Design the lower half of a pilot-operated shut-off valve for nitrogen or clean dry air at 0 to 52 °C; it must hold 10 bar, leave at least 65 mm² free and never rust, and 1,500 are needed a year. Measured upwards from the flow axis, the mounting panel lies at -21.5 mm, a flat bonnet is held at 17.5 mm by four M6 screws on a 39 mm square, and a 21 mm rubber disc in a 27 mm carrier closes at 14.3 mm and lifts 2.5 mm, with inlet gas all round it and the outlet under its middle. The bonnet presses a diaphragm's 46 mm rim, free inside 35 mm, onto an O-ring of 39 × 2 mm, and taped 1/2 NPT fittings screw 13.5 mm into the two ends, in line.

Gas has to come up round the disc and go down under its middle, so a raised seat stands in a ring-shaped gallery 35 mm across. Investment casting in stainless 316 forms the gallery and the curved slot that feeds it; the sealing faces and threads are then machined.

The seat is 20 mm outside and 16 mm inside. With both edges broken by 0.3 mm, a flat land 1.4 mm wide remains. The 14 mm outlet passage has 154 mm² and the inlet slot about 104 mm², both well above 65 mm².

The groove is 1.6 mm deep and squeezes the 2 mm O-ring by 20%. Inside the ring, 1.0 MPa × 1,320 mm² = 1.3 kN, or 330 N for each screw, held by M6 threads through an 8 mm flange.

Both ends are hexagons, 32 mm across flats, for a spanner. Their corners reach 18.5 mm from the axis and clear the panel by 3 mm.

CAD program (FreeCAD, mm):

```python
"""Valve body."""

import math

import FreeCAD as App
import Part
from FreeCAD import Vector

NPT_HALF = (21.3, 1.814, 17.5)
M6 = (6, 1, 5)
POINT, PORT_EDGE = 140, 0.3  # drill point angle; how far the chamfer at a port's mouth reaches past the thread
VALVE_L, PORT_AF, PORT_FACE_D, PORT_L, BARREL_D, PORT_THREAD_L = 70, 32, 31, 14, 27, 15.5
FLANGE_Z, FLANGE_T, FLANGE_W, EAR_R, BOLT_PITCH = 17.5, 8, 50, 7, 39
ORIFICE_D, MAIN_SEAT_D, MAIN_SEAT_Z, MAIN_SEAT_EDGE = 16, 20, 14.3, 0.3
GALLERY_D, GALLERY_Z, PASSAGE_D, INLET_DEPTH, OUTLET_DEPTH = 35, 10, 14, 20.5, 16
GASKET_D, GASKET_CORD, GROOVE_W, GROOVE_DEPTH = 39, 2, 2.7, 1.6


def turned(*outline, on):
    """Revolves an outline of (diameter, height) about the z axis of a placement."""
    points = [Vector(d / 2, 0, z) for d, z in outline]
    shape = Part.Face(Part.makePolygon(points + points[:1])).revolve(Vector(0, 0, 0), Vector(0, 0, 1), 360)
    shape.Placement = on
    return shape


def rod(d, low, high):
    return Part.makeCylinder(d / 2, high - low, Vector(0, 0, low))


def ring(d, bore, low, high):
    return rod(d, low, high).cut(rod(bore, low, high))


def drill(d, depth, on, *mouth):
    """A drilled hole; the mouth is the outline of its wider part, if any."""
    tip = (0, -depth - d / 2 / math.tan(math.radians(POINT / 2)))
    return turned((0, 0), *(mouth or [(d, 0)]), (d, -depth), tip, on=on)


def port(thread, length, depth, on):
    mouth = [(thread[0] + 2 * PORT_EDGE, 0), (thread[0], -PORT_EDGE), (thread[0], -length), (thread[2], -length)]
    return drill(thread[2], depth, on, *mouth)


def edges_at(shape, z):
    """The edges centred at that height."""
    return [e for e in shape.Edges if abs(e.CenterOfMass.z - z) < 1e-3]


def level(z):
    return App.Placement(Vector(0, 0, z), App.Rotation())


def side(angle, reach):
    """An upright face that looks outward at that angle."""
    turn = App.Rotation(Vector(0, 0, 1), angle) * App.Rotation(Vector(0, 1, 0), 90)
    return App.Placement(turn.multVec(Vector(0, 0, reach)), turn)


def line(start, end):
    return Part.LineSegment(start, end).toShape()


def arc(centre, start, end):
    """The shorter arc about that centre."""
    way = (start + end) * 0.5 - centre
    middle = centre + way * ((start - centre).Length / way.Length)
    return Part.Arc(start, middle, end).toShape()


def flange_outline():
    edge = FLANGE_W / 2
    ear = Vector(BOLT_PITCH / 2, BOLT_PITCH / 2, 0)
    # the fillet between the straight edge and the ear
    x = edge + EAR_R
    y = ear.y - math.sqrt((2 * EAR_R) ** 2 - (x - ear.x) ** 2)
    on_ear = (Vector(x, y, 0) + ear) * 0.5
    quarter = [
        line(Vector(edge, -y, 0), Vector(edge, y, 0)),
        arc(Vector(x, y, 0), Vector(edge, y, 0), on_ear),
        arc(ear, on_ear, Vector(on_ear.y, on_ear.x, 0)),
        arc(Vector(y, x, 0), Vector(on_ear.y, on_ear.x, 0), Vector(y, edge, 0)),
    ]
    edges = [e.rotated(Vector(0, 0, 0), Vector(0, 0, 1), angle) for angle in (0, 90, 180, 270) for e in quarter]
    return Part.Face(Part.Wire(edges))


def window_outline():
    inner, outer, half, r = MAIN_SEAT_D / 2 + 0.5, GALLERY_D / 2 - 0.5, ORIFICE_D / 2, 2
    x1 = math.sqrt((inner + r) ** 2 - (half - r) ** 2)
    x2 = math.sqrt((outer - r) ** 2 - (half - r) ** 2)
    k1, k2 = inner / (inner + r), outer / (outer - r)

    def corners(s):
        """Centres of the two corner fillets and their ends, on the side s of the x axis."""
        c1, c2 = Vector(x1, s * (half - r), 0), Vector(x2, s * (half - r), 0)
        return c1, c2, c1 * k1, Vector(x1, s * half, 0), Vector(x2, s * half, 0), c2 * k2

    c1, c2, a, b, c, d = corners(1)
    c3, c4, e, f, g, h = corners(-1)
    origin = Vector(0, 0, 0)
    return Part.Face(Part.Wire([
        arc(c1, a, b), line(b, c), arc(c2, c, d), arc(origin, d, h),
        arc(c4, h, g), line(g, f), arc(c3, f, e), arc(origin, e, a),
    ]))


def valve_body_casting():
    barrel = Part.makeCylinder(BARREL_D / 2, VALVE_L, Vector(-VALVE_L / 2, 0, 0), Vector(1, 0, 0))
    parts = []
    corner_r = PORT_AF / 2 / math.cos(math.radians(30))
    corners = [Vector(corner_r * math.cos(math.radians(a)), corner_r * math.sin(math.radians(a)), 0) for a in range(0, 360, 60)]
    for angle in (0, 180):
        hexagon = Part.Face(Part.makePolygon(corners + corners[:1])).extrude(Vector(0, 0, PORT_L))
        hexagon.Placement = side(angle, VALVE_L / 2 - PORT_L)
        parts.append(hexagon)
    flange = flange_outline().extrude(Vector(0, 0, FLANGE_T))
    flange.translate(Vector(0, 0, FLANGE_Z - FLANGE_T))
    parts.append(flange)
    parts.append(rod(GALLERY_D + 6, GALLERY_Z - 4, GALLERY_Z))
    above = Part.makeBox(VALVE_L, VALVE_L, VALVE_L, Vector(-VALVE_L / 2, -VALVE_L / 2, FLANGE_Z))
    body = barrel.multiFuse(parts).cut(above).removeSplitter()

    # the gallery runs round the main seat
    seat = rod(MAIN_SEAT_D, GALLERY_Z, MAIN_SEAT_Z)
    seat = seat.makeChamfer(MAIN_SEAT_EDGE, [e for e in edges_at(seat, MAIN_SEAT_Z)])
    gallery = rod(GALLERY_D, GALLERY_Z, FLANGE_Z).cut(seat)
    gallery = gallery.makeFillet(1.5, edges_at(gallery, GALLERY_Z))

    window = window_outline().extrude(Vector(0, 0, FLANGE_Z + 5))  # joins the inlet port to the gallery
    window.translate(Vector(0, 0, -5))
    window = window.makeFillet(1.5, edges_at(window, -5))
    return body.cut(gallery).cut(window)


cuts = [
    drill(ORIFICE_D, MAIN_SEAT_Z + ORIFICE_D / 2, level(MAIN_SEAT_Z),
          (ORIFICE_D + 2 * MAIN_SEAT_EDGE, 0), (ORIFICE_D, -MAIN_SEAT_EDGE)),
    ring(GASKET_D + GASKET_CORD + GROOVE_W, GASKET_D + GASKET_CORD - GROOVE_W, FLANGE_Z - GROOVE_DEPTH, FLANGE_Z),
    port(NPT_HALF, PORT_THREAD_L, INLET_DEPTH, side(0, VALVE_L / 2)),
    port(NPT_HALF, PORT_THREAD_L, OUTLET_DEPTH, side(180, VALVE_L / 2)),
    drill(PASSAGE_D, VALVE_L / 2, side(180, VALVE_L / 2)),
]
for angle in (0, 180):  # the hexagons are chamfered at 30 degrees
    cuts.append(turned((PORT_FACE_D, 0), (PORT_FACE_D + 8, 0), (PORT_FACE_D + 8, -4 * math.tan(math.radians(30))),
                       on=side(angle, VALVE_L / 2)))
for x in (-BOLT_PITCH / 2, BOLT_PITCH / 2):
    for y in (-BOLT_PITCH / 2, BOLT_PITCH / 2):
        cuts.append(Part.makeCylinder(M6[0] / 2, 2 * FLANGE_Z, Vector(x, y, 0)))

body = valve_body_casting()
for tool in cuts:
    body = body.cut(tool)

result = body.removeSplitter()
Part.show(result)
```
